The drive arm of a tunnel robot swings on a pin between two posts that stand on its base plate. One design must serve for both; 60 a year.

From the plate's top, at the post's middle:
- the pin is 12 mm and lies across the robot 58 mm up;
- the plate has two 5.5 mm holes, 8 mm in front of and behind the middle, reached from below;
- the arm's boss, 24 mm across, runs 1 mm beside the post;
- the rail passes overhead; stay under 75 mm.

At peak pull the nearer post takes 580 N along the robot and 850 N downward. The farther one is pulled up with about 450 N. Salt air, no paint wanted in the pin's hole.

The pull along the robot bends the post at its foot with 580 × 58 = 34 N m, so the section is long in that direction: 28 mm, by 12 across. The stress is 34,000 / (12 × 28² / 6) = 22 MPa, and little more where the two threads weaken the foot. That is low for 6061. The pin presses on its 12 mm hole with about 7 MPa.

It is milled from flat bar in two set-ups, 69 mm high, with 5 mm of metal over the pin and the top corners rounded by 8 mm. Two M5 threads, 10 deep, enter the foot from below, so no flange gets in the arm's way. The worse-loaded bolt sees about 1.4 kN from the bending, well within an M5's clamp. The post is symmetrical, so the same piece fits both sides.

The model, in build123d:

```python
"""Pivot post. Its foot stands on the plate's top at z = 292 (DECK_Z), not at z = 0; x runs across the robot, y along it."""

from build123d import *

BASE_T = 8
BASE_Z = 284
DECK_Z = BASE_Z + BASE_T
PIVOT_Z = 350
PIVOT_D = 12
POST_T = 12
POST_L = 28
POST_BOLT_Y = 8
PITCH = {2: 0.4, 2.5: 0.45, 3: 0.5, 4: 0.7, 5: 0.8, 6: 1, 8: 1.25, 10: 1.5}
DOWN = (0, 0, -1)
RIGHT = (1, 0, 0)
SIDES = (-1, 1)
UNDER = (Align.CENTER, Align.CENTER, Align.MAX)


def spots(way, points):
    return [Plane(p, z_dir=way).location for p in points]


def block(xs, ys, zs, mode=Mode.ADD):
    with Locations((sum(xs) / 2, sum(ys) / 2, sum(zs) / 2)):
        Box(*(abs(b - a) for a, b in (xs, ys, zs)), mode=mode)


def drill(way, points, d, depth):
    with Locations(*spots(way, points)):
        Cylinder(d / 2, depth, align=UNDER, mode=Mode.SUBTRACT)


def tap(way, points, m, depth):
    """A blind thread, with its core hole three pitches deeper."""
    core, floor = m - PITCH[m], depth + 3 * PITCH[m]
    with BuildPart(mode=Mode.PRIVATE) as hole:
        revolve(half_section((0, 0), (m, 0), (m, -depth), (core, -depth), (core, -floor), (0, -floor - 0.18 * core)), Axis.Z)
    with Locations(*spots(way, points)):
        add(hole.part, mode=Mode.SUBTRACT)


def half_section(*corners):
    """The sketch of a piece that is turned about z, from (diameter, z) corners."""
    with BuildSketch(Plane.XZ, mode=Mode.PRIVATE) as half:
        Polygon(*[(d / 2, z) for d, z in corners], align=None)
    return half.sketch


with BuildPart() as post:
    block((-POST_T / 2, POST_T / 2), (-POST_L / 2, POST_L / 2), (DECK_Z, PIVOT_Z + 11))
    fillet(post.edges().filter_by(Axis.X).group_by(Axis.Z)[-1], 8)
    drill(RIGHT, [(POST_T / 2, 0, PIVOT_Z)], PIVOT_D, POST_T)
    tap(DOWN, [(0, side * POST_BOLT_Y, DECK_Z) for side in SIDES], 5, 10)

result = post.part
```
